- The rear half of a round sweeper's top: it carries controls and display, and ties two side frames together.
- Datum: drum centre; x right, y forward, in mm.
- The front deck ends at y = +1; leave a gap of 2.
- Below, a rear shell of radius 350 slides out backwards, its top edge 2 under this deck.
- Frame flanges have M5 nuts at x ±258, y −88 and −195. The welded frame may be 3 too wide or narrow.
- A tube supports the tail near y −300.
- Lifting-handle screws, M5: x ±76, y −34.5, up through a beam below, which takes the lift, and this deck into the handle's blocks.
- Three 22 mm controls, 56 apart, at y −134.
- Glass 211 × 91 × 2, flush, centred at y −214; its frame hangs on M3 at x ±114, 40 each side of that centre.
- The overhung wheels load the deck with about 120 N, crosswise.
- Wiped by hand; 200 a year.

Everything here mounts on one level surface, so the deck is a flat half disc, laser cut from 2 mm aluminium 5052 and powder coated. The thickness equals the glass's, which brings both flush.

The radius is 350 mm, so the deck covers the shell's top edge. The straight edge lies at y −1, which makes the 2 mm seam.

The frame's width is uncertain, so the four frame screws pass through slots, 5.5 mm wide with 3 mm between their end centres, running crosswise. The 120 N is then held by friction under the screw heads, which two tightened M5 screws a side do easily.

The window is 212 × 92 mm, 0.5 mm clear of the glass all round. The control holes are 22.3 mm, the standard size for such fittings. Four 3 mm holes take flush studs for the display frame, so no screws show round the glass.

A router breaks the rim and the window's edges, which hands and cloths meet; the break is not drawn.

The part in CadQuery (millimetres):

```python
"""Rear deck."""

import math

import cadquery as cq

DRUM_R = 350
DECK_T = 2
SEAM = 2
REAR_DECK_SCREWS, WELD_PLAY = [(s * 258, y) for s in (-1, 1) for y in (-88, -195)], 3  # the welded chassis is up to 3 too wide or too narrow
HANDLE_X = 76
HANDLE_Y = -48
BLOCK_SCREW_Y = 13.5
CONTROL_Y, CONTROL_PITCH, CONTROL_HOLE = -134, 56, 22.3  # IEC 60947-5-1 mounting hole
WINDOW = (212, 92)
WINDOW_CORNER = 3
WINDOW_Y = -214
DISPLAY_STUDS = [(s * 114, v * 40) for s in (-1, 1) for v in (-1, 1)]
BEAM_Y = HANDLE_Y + BLOCK_SCREW_Y


def half_disc(r, side):
    y = side * SEAM / 2
    x = math.sqrt(r**2 - y**2)
    return cq.Workplane("XY").moveTo(-x, y).threePointArc((0, side * r), (x, y)).close()


window = (
    cq.Workplane("XY", origin=(0, WINDOW_Y, 0))
    .rect(*WINDOW)
    .extrude(DECK_T)
    .edges("|Z")
    .fillet(WINDOW_CORNER)
)

deck = half_disc(DRUM_R, -1).extrude(DECK_T).cut(window)
# slots under the screws' heads
deck = deck.pushPoints(REAR_DECK_SCREWS).slot2D(WELD_PLAY + 5.5, 5.5).cutBlind(DECK_T)
deck = deck.pushPoints([(s * HANDLE_X, BEAM_Y) for s in (-1, 1)]).circle(5.5 / 2).cutBlind(DECK_T)
deck = deck.pushPoints([(k * CONTROL_PITCH, CONTROL_Y) for k in (-1, 0, 1)]).circle(CONTROL_HOLE / 2).cutBlind(DECK_T)
deck = deck.pushPoints([(x, WINDOW_Y + y) for x, y in DISPLAY_STUDS]).circle(3 / 2).cutBlind(DECK_T)  # flush studs

result = deck
```
